Four rails tie the front posts of a switchgear cell to its rear posts, two on the floor and two at the top. One design should serve all four places.
- Each runs from 4 to 760 mm behind the cell's front face, with its outer side 2 mm inside the cell's side. Both ends stay joined to the posts for good.
- The top rails end 1700 mm above the floor.
- M12 bolts sit 84 and 680 mm behind the front: upright into the floor below, level into the next cell's rail above.
- Busbar insulators stand on 10 mm pads welded to the top rails, 190, 405 and 620 mm behind the front, with their axes 43 mm inside the cell's side. In a short circuit the middle one pushes 625 N along the rail, 168 mm above its top.
- A live bar passes between the top rails; its edge is 144 mm from the cell's left side. It needs 120 mm of air. Two of the pads come within 82 mm of it, and a clear barrier on the left rail screens them.
- Yearly need: 1,200.

A rectangular tube can lie flat on the floor and stand on edge at the top, so one piece does for all four places. I take 40 × 20 × 2 mm tube in S235, sawn to 756 mm, drilled, and powder coated after welding.

The live bar decides how the top rails stand. On edge, the rail reaches 22 mm in from the cell's side and leaves 122 mm of air. Laid flat it would leave 102, which is too little.

On edge it is also stiffer against the busbar's push. 625 N × 188 mm to the rail's middle is 117 N·m; just over half of that bends one side of the rail, with about 30 MPa. The insulator stands 31 mm inboard of the rail's middle, so the push also bends the rail sideways with 19 N·m, which adds about 8 MPa. The 38 MPa in all is far below the 235 MPa at which S235 yields.

Two 13.5 mm holes go through the middle of the wide sides, 80 mm from each end. They point down in the floor rails and sideways in the top ones, as the M12 bolts need. In the top rails they lie on the neutral line, where they weaken the tube least.

The part in CadQuery (millimetres):

```python
"""Side rail, stood on its front end: z = 0 lies 4 behind the cell's front face."""

import cadquery as cq

CLEAR = {4: 4.5, 5: 5.5, 6: 6.6, 8: 9, 10: 11, 12: 13.5}
DEPTH = 800
PANEL_T = 2
PANEL_R = 2
TUBE_WALL, TUBE_R = 2, 3
POST = 40
SIDE_RAIL = (40, 20)
SIDE_RAIL_Y = PANEL_T + PANEL_R
SIDE_RAIL_L = DEPTH - POST - SIDE_RAIL_Y
ANCHOR_INSET = 80  # M12 into the floor, and between the cells' top rails


def box_tube(wide, high, length):
    """A length of rectangular tube, standing on z = 0."""
    outer = cq.Workplane("XY").rect(wide, high).extrude(length).edges("|Z").fillet(TUBE_R)
    inner = (
        cq.Workplane("XY")
        .rect(wide - 2 * TUBE_WALL, high - 2 * TUBE_WALL)
        .extrude(length)
        .edges("|Z")
        .fillet(TUBE_R - TUBE_WALL)
    )
    return outer.cut(inner)


anchor_holes = (
    cq.Workplane("XZ")
    .pushPoints([(0, ANCHOR_INSET), (0, SIDE_RAIL_L - ANCHOR_INSET)])
    .circle(CLEAR[12] / 2)
    .extrude(SIDE_RAIL[1], both=True)
)
rail = box_tube(*SIDE_RAIL, SIDE_RAIL_L).cut(anchor_holes)

result = rail
```
